A side-brush drive needs its intermediate gear, which takes the motor's speed down in two steps. Heights count from the gear case's floor datum, z 0.

It turns on a fixed Ø2 steel pin between a boss at z 2.1 and the lid at z 12.2. The motor's acetal pinion has 12 teeth, shift +0.35, stands 16 mm away and spans z 6.3 to 10.8. On the other side, 16.5 mm away, is the brush's acetal gear: 56 teeth, shift −0.4, z 2.5 to 6.4, with a Ø4.1 stub above it up to the lid. Both are module 0.5, 20°.

The motor runs at 4,200 rpm, and the brush should turn at about 170. A jammed brush puts 29 mN m on this gear. There is grease, and some fine dust. Two per robot, 300,000 a year.

The centre distances fix 52 teeth toward the motor and 10 toward the brush: 52/12 × 56/10 = 24, or 173 rpm. PA6 is chosen because both partners are acetal, and unlike plastics wear each other less.

The small end is the critical one. With the brush jammed, its teeth carry 29 mN m / 2.5 mm = 11.6 N, and over 3.9 mm that is about 20 MPa. A shift of +0.4 thickens the roots and leaves 1 mm of wall round the 2.1 mm bore.

The large wheel is 2.9 mm wide and lies wholly within the pinion's length. It is dished to a 1.6 mm web, so that it cools evenly and stays round. Its tips pass the brush gear's stub with over 1 mm to spare.

A hub extends to z 12.0. Together with the foot at 2.25 it leaves 0.35 mm of end play.

CAD program (FreeCAD, mm):

```python
"""Side middle gear."""

import math
import FreeCAD as App
import Part
from FreeCAD import Vector

BACKLASH = 0.08  # taken off each tooth, in modules
SIDE_STAGES = [(0.5, 12, 52, 0.35), (0.5, 10, 56, 0.4)]
SIDE_H = 12.2
SIDE_MIDDLE_Z = (2.25, 6.9, 9.8, SIDE_H - 0.2)


def cos(a):
    return math.cos(math.radians(a))


def tan(a):
    return math.tan(math.radians(a))


def teeth(stage, driven):
    """Involute teeth, 20 degrees, of a stage's pinion or wheel. A pinion has a tooth on the x axis, a wheel a gap."""
    module, count, shift = stage[0], stage[1 + driven], stage[3] * (-1 if driven else 1)
    base = module * count / 2 * cos(20)
    root, tip = module * (count / 2 - 1.25 + shift), module * (count / 2 + shift + (0.85 if shift > 0 else 1))

    def half(r):
        slope = math.acos(min(base / r, 1))
        return (math.pi / 2 + 2 * shift * tan(20) - BACKLASH) / count + tan(20) - math.radians(20) - math.tan(slope) + slope

    flanks = []
    for k in range(count):
        middle = (k + driven / 2) * math.tau / count
        for way, radii in ((-1, (root, (max(root, base) + tip) / 2, tip)), (1, (tip, (max(root, base) + tip) / 2, root))):
            flanks.append([Vector(r * math.cos(middle + way * half(r)), r * math.sin(middle + way * half(r)), 0) for r in radii])

    edges = []
    for (a, b, c), following in zip(flanks, flanks[1:] + flanks[:1]):
        edges.append(Part.Arc(a, b, c).toShape())
        edges.append(Part.LineSegment(c, following[0]).toShape())
    return Part.Face(Part.Wire(edges))


def straight(face, z0, z1):
    return face.translated(Vector(0, 0, z0)).extrude(Vector(0, 0, z1 - z0))


def bore(x, y, d, z0, z1):
    """A round boss or hole of diameter d at z0."""
    return Part.makeCylinder(d / 2, z1 - z0, Vector(x, y, z0))


def gear_dish(stage, z0, z1):
    """Cores a wheel out within its rim."""
    return bore(0, 0, stage[0] * (stage[2] - 2.5 - 2 * stage[3]) - 3.6, z0, z1)


foot, low, high, top = SIDE_MIDDLE_Z
pinion = straight(teeth(SIDE_STAGES[1], False), foot, low)
wheel = straight(teeth(SIDE_STAGES[0], True), low, high).cut(gear_dish(SIDE_STAGES[0], low + 1.6, high))
hub = bore(0, 0, 4.8, low + 1.6, top)  # stands on the web of the wheel

gear = wheel.fuse(pinion).fuse(hub)
gear = gear.cut(bore(0, 0, 2.1, foot, top))

result = gear
Part.show(result)
```
